Three of these grip the work in a hand-tightened chuck. Each bolts to a sliding carrier; sizes are from the middle of that joint.

- Carrier: tongue 12.68 mm wide and 3 mm high along the jaw; cross slot 19.05 mm wide and 6 mm deep; M16 threads 38.1 mm either side of the middle, for M16 x 30 cap screws that need 17 mm below the joint.
- The middle of the joint travels between radii of 68.5 and 175 mm.
- Work: 20 to 300 mm outside diameter, and large rings gripped from inside.
- The three jaws stand at 120 degrees and must close on thin work without touching first.
- Grip 17 kN on each jaw.
- Chuck radius 190.5 mm; with 300 mm work the jaws should stay within it.
- Coolant and chips.
- 450 a year.

One straight face can't cover the range within the travel, so I step the jaw. Its nose grips from about 8 to 220 mm, the first step from 95 to 308 mm, and the outer step takes 300 mm with the heel still inside the chuck's rim. The heel grips rings from inside.

16MnCr5 is milled, case hardened, then ground on joint, treads and gripping faces. The inward faces are hollow and the heel is round; all are ground about the chuck's axis and serrated for hold, with a relief at the root of each step.

The jaw is 130 mm long, 44 mm wide and 65 mm high. Both ends narrow to 12 mm at 120 degrees, so three noses can meet. Underneath, a 12.7 mm groove and a 19.03 mm cross key fit the carrier. The screws seat 13 mm up, which sinks their 16 mm heads below the lowest tread. The outer screw's counterbore cuts through the outer gripping face and leaves a land of about 10 mm on each side, which I accept.

The part in CadQuery (millimetres):

```python
"""Top jaw."""

from math import radians, tan
import cadquery as cq

RELIEF_W = 3
M16_SINK_D = 25
JAW_R = 127
TONGUE_W, TONGUE_H, CROSS_W, CROSS_H, JAW_SCREWS, JOINT_PLAY = 12.7, 3, 19.05, 5, (-38.1, 38.1), 0.02
TOP_L, TOP_W, TOP_H, NOSE_W, JAW_SEAT = 130, 44, 65, 12, 13
STEPS = ((-21, 30), (35, 47))  # place of the gripping face, height of the tread before it
SERRATION_W, SERRATION_DEPTH, SERRATIONS, STEP_SERRATION = 2, 1.5, (10, 20, 30, 40, 50), 9
NOSE_R, HEEL_R = JAW_R - TOP_L / 2 + 0.35, JAW_R + TOP_L / 2 - 0.15
LOW = (True, True, False)


def spot_face(r, z, height):
    """A disc about the chuck's axis, standing on z."""
    return cq.Workplane("XY", origin=(-JAW_R, 0, z)).circle(r).extrude(height)


def jaw_plan(length, width, both_ends):
    """A jaw from the front: its nose is 120 degrees, so that three close on a thin rod."""
    x, back = length / 2, (width - NOSE_W) / 2 * tan(radians(30))
    outer = [(x - back, -width / 2), (x, -NOSE_W / 2)] if both_ends else [(x, -width / 2)]
    side = [(-x, -NOSE_W / 2), (back - x, -width / 2), *outer]
    return side + [(u, -v) for u, v in side[::-1]]


cross = cq.Workplane("XY", origin=(0, 0, -CROSS_H)).box(CROSS_W - JOINT_PLAY, TOP_W, CROSS_H, centered=LOW)
groove = cq.Workplane("XY", origin=(0, 0, TONGUE_H + 1 - TOP_H)).box(TOP_L, TONGUE_W, TOP_H, centered=LOW)

part = (
    cq.Workplane("XY")
    .polyline(jaw_plan(TOP_L, TOP_W, True))
    .close()
    .extrude(TOP_H)
    .union(cross)
    .cut(groove)
    # both ends are ground about the chuck's axis
    .intersect(spot_face(HEEL_R, -TOP_H, 2 * TOP_H))
    .cut(spot_face(NOSE_R, 0, TOP_H))
)

for x, tread in STEPS:  # hollow gripping faces, serrated, and relieved at the root
    part = (
        part.cut(spot_face(JAW_R + x, tread, TOP_H))
        .cut(spot_face(JAW_R + x + SERRATION_DEPTH, tread, RELIEF_W))
        .cut(spot_face(JAW_R + x + SERRATION_DEPTH, tread + STEP_SERRATION, SERRATION_W))
    )

serrations = (
    cq.Workplane("XY")
    .pushPoints([(TOP_L / 2, 0, z) for z in SERRATIONS] + [(-TOP_L / 2, 0, z) for z in SERRATIONS[:2]])
    .box(2 * SERRATION_DEPTH, TOP_W, SERRATION_W, centered=LOW)
)

result = (
    part.cut(serrations)
    .copyWorkplane(cq.Workplane("XY", origin=(0, 0, TOP_H)))
    .pushPoints([(x, 0) for x in JAW_SCREWS])
    .cboreHole(17, M16_SINK_D, TOP_H - JAW_SEAT)
)
```
